The height of a lift is read by a draw-wire encoder, fixed high on the mast. Its wire comes straight down and must be held by something on the moving carriage.

The nearest piece is a horizontal steel link, 20 mm wide. Datum: on the middle line of its top face, midway between its two M6 threads, x along the link, y toward the mast. The threads are 14 mm deep, at x ±57. The wire hangs at x 3, y 60, and pulls with about 10 N. The mast's cover stands at y 88, and the carriage runs past it over 700 mm. The reading must not drift as the carriage starts and stops. One per vehicle, 30 a year.

All this part does is bridge 60 mm from the link to the wire without touching the cover or bending. I use a flat plate: a foot of 136 × 20 mm that covers the link's two threads, and a tongue 16 mm wide that reaches out to y 70. That leaves 18 mm to the cover.

At 5 mm thick the tongue bends by about 0.01 mm under 10 N. The wire pulls upward, so it also twists the foot between its two screws, which adds about 0.02 mm at the wire. Together that is about 0.03 mm, far less than an encoder on a lift needs to see. Two screws, 114 mm apart, keep the plate from turning about either of them. The wire's end is held in a 5 mm hole right below the encoder, so the wire stays vertical over the whole travel.

Ordinary S355 plate is stiff enough, and the laser cuts the whole part. It needs neither bend nor thread.

The part in CadQuery (millimetres):

```python
"""Wire plate. It lies on the lower near link, and reaches in under the draw-wire encoder."""

import cadquery as cq

WIRE_X, WIRE_Y = 345, -365
WIRE_PLATE_T = 5
REAR_TUBE = (60, 50, 4)
REAR_POST_Y = 390
LINK_T = 20
CLEAR = {3: 3.4, 4: 4.5, 5: 5.5, 6: 6.6, 8: 9, 10: 11, 12: 13.5, 16: 17.5, 20: 22}
CAMERA_X, CAMERA_HOLES = 342, (-57, 57)

LINK_Y = REAR_POST_Y + REAR_TUBE[1] / 2 + LINK_T / 2

x, y, flush = WIRE_X - CAMERA_X, WIRE_Y + LINK_Y, LINK_T / 2

arm = (
    cq.Workplane("XY")
    .center(x, (y + 10) / 2)
    .rect(16, y + 10)
    .extrude(WIRE_PLATE_T)
    .edges("|Z and >Y")
    .fillet(6)
)

result = (
    cq.Workplane("XY")
    .rect(136, 2 * flush)
    .extrude(WIRE_PLATE_T)
    .edges("|Z")
    .fillet(4)
    .union(arm)
    .edges("|Z")
    .edges(cq.selectors.BoxSelector((x - 9, flush - 1, -1), (x + 9, flush + 1, WIRE_PLATE_T + 1)))
    .fillet(5)
    .faces(">Z")
    .workplane(origin=(0, 0, 0))
    .pushPoints([(hole, 0) for hole in CAMERA_HOLES])
    .hole(CLEAR[6])
    .pushPoints([(x, y)])
    .hole(5)
)
```
